- Stops a hand-tightened locking collar on a drone's folding arm from working loose, yet lets a thumb free it.
- Datum: the arm root's axis, and stations along it from the root's shoulder, positive toward the collar.
- Seat in the root: a slot 5.4 wide, its floor 11.5 from the axis, its round ends centred at stations −23.5 and 5.5. It has an M2.5 thread at −23.5.
- Collar: bore 33.2, with eighteen 3 mm holes in a ring at station 5.5. Its end face is at 0.5 when it is tight.
- The root is 34 across behind its shoulder. The hull's sleeve surrounds it there, some 38.4 across at station −7, with a window 6.2 wide from station −14.3 to the sleeve's end near the shoulder; the thumb reaches the catch there from outside.
- It must click past the holes as the collar is tightened, and hold against unscrewing under rotor vibration.
- Rain, detergent, grit. 400 a year.

Tightening must click and loosening must stop, with one small piece. I use a leaf of 0.4 mm hard stainless strip, 5 mm wide, laser-cut and bent, and held by one screw.

From its foot the leaf rises at 35° to a hump 20.6 mm from the axis. That is 3.6 mm proud of the root, but only 1.4 mm proud of the hull's sleeve. Pressed by 4.5°, the hump sinks by 14 × sin 4.5° = 1.1 mm and still stands 0.3 mm proud, just enough for a thumb. It then dips under the collar's edge and turns up into a tooth at station 5.5. The tooth is 2.4 mm wide at its foot and enters the hole by 1.6 mm. One flank is square and blocks unscrewing; the other is a ramp that lifts the leaf out as the collar is tightened. Shoulders beside the tooth rest against the collar's bore.

Pressing the hump by 4.5° lowers the tooth by 26 × sin 4.5° = 2 mm, which clears the bore. The root is bent 1° further than it sits, so the tooth stays pressed home.

The model, in CadQuery:

```python
"""Lock catch, drawn as it sits; its root is bent 1° further, to 36°. Its shoulders press on the collar's bore. Its tooth is square to a collar that unscrews, and a ramp to one that is tightened."""

import math
import cadquery as cq

CATCH_W = 5
CATCH_T = 0.4
CATCH_BEND_R = 1.6
CATCH_FLOOR = 11.5
CATCH_HOLE_D = 2.7
CATCH_SCREW_AT, CATCH_ROOT, CATCH_HUMP, CATCH_AT = -23.5, -19.8, -6.3, 5.5  # stations
CATCH_SLOPES, CATCH_LOW, CATCH_SHOULDER, CATCH_TIP = (35, 55), 13.9, 16.4, 18.2  # angles of the hump's flanks, and heights over the axis
CATCH_TOOTH = (2.4, 0.4)


def sin(degrees):
    return math.sin(math.radians(degrees))


def cos(degrees):
    return math.cos(math.radians(degrees))


CATCH_FOOT = CATCH_FLOOR + CATCH_T / 2
CATCH_CREST = CATCH_FOOT + (CATCH_HUMP - CATCH_ROOT) * sin(CATCH_SLOPES[0]) / cos(CATCH_SLOPES[0])
CATCH_LINE = [(CATCH_FOOT, CATCH_SCREW_AT - CATCH_W / 2), (CATCH_FOOT, CATCH_ROOT), (CATCH_CREST, CATCH_HUMP), (CATCH_LOW, CATCH_HUMP + (CATCH_CREST - CATCH_LOW) * cos(CATCH_SLOPES[1]) / sin(CATCH_SLOPES[1])),
              (CATCH_LOW, CATCH_AT), (CATCH_TIP, CATCH_AT)]  # the strip's middle: height over the axis, station
CATCH_HEADINGS = (0, 0, CATCH_SLOPES[0], -CATCH_SLOPES[1], 0, 90, 90)  # the strip's slope before and after each point
CATCH_END = [(CATCH_W / 2, CATCH_SHOULDER), (CATCH_TOOTH[0] / 2, CATCH_SHOULDER), (CATCH_TOOTH[0] / 2, CATCH_TIP), (CATCH_TOOTH[0] / 2 - CATCH_TOOTH[1], CATCH_TIP), (-CATCH_TOOTH[0] / 2, CATCH_SHOULDER), (-CATCH_W / 2, CATCH_SHOULDER)]


def side(distance):
    """The corners of the strip's face at a distance from its middle."""
    points = []
    for (y, z), before, after in zip(CATCH_LINE, CATCH_HEADINGS, CATCH_HEADINGS[1:]):
        miter = distance / cos((after - before) / 2)
        middle = (before + after) / 2
        points.append((y + miter * cos(middle), z - miter * sin(middle)))
    return points


top, bottom = side(CATCH_T / 2), side(-CATCH_T / 2)
catch = (
    cq.Workplane("YZ", origin=(-CATCH_W / 2, 0, 0))
    .polyline(top + bottom[::-1])
    .close()
    .extrude(CATCH_W)
)

# the insides of the bends come first, as the outer rounds would cut through a sharp bend
inside = [top[1], bottom[2], top[3], top[4]]
outside = [bottom[1], top[2], bottom[3], bottom[4]]
for corners, radius in ((inside, CATCH_BEND_R), (outside, CATCH_BEND_R + CATCH_T)):
    for y, z in corners:
        catch = catch.edges(cq.selectors.NearestToPointSelector((0, y, z))).fillet(radius)

# tooth and shoulders
around_tooth = (
    cq.Workplane("XY", origin=(0, 0, CATCH_AT - 1))
    .polyline([*CATCH_END, (-CATCH_W, CATCH_SHOULDER), (-CATCH_W, CATCH_TIP + 1), (CATCH_W, CATCH_TIP + 1), (CATCH_W, CATCH_SHOULDER)])
    .close()
    .extrude(2)
)
catch = catch.cut(around_tooth)

# round foot with its screw hole
foot = cq.Plane(origin=(0, CATCH_FLOOR, CATCH_SCREW_AT), xDir=(0, 0, 1), normal=(0, 1, 0))
around_foot = (
    cq.Workplane(foot)
    .center(-CATCH_W / 2, 0)
    .rect(CATCH_W, 2 * CATCH_W)
    .extrude(CATCH_T)
    .cut(cq.Workplane(foot).circle(CATCH_W / 2).extrude(CATCH_T))
)
screw_hole = cq.Workplane(foot).circle(CATCH_HOLE_D / 2).extrude(CATCH_T)
catch = catch.cut(around_foot).cut(screw_hole)

result = catch
```
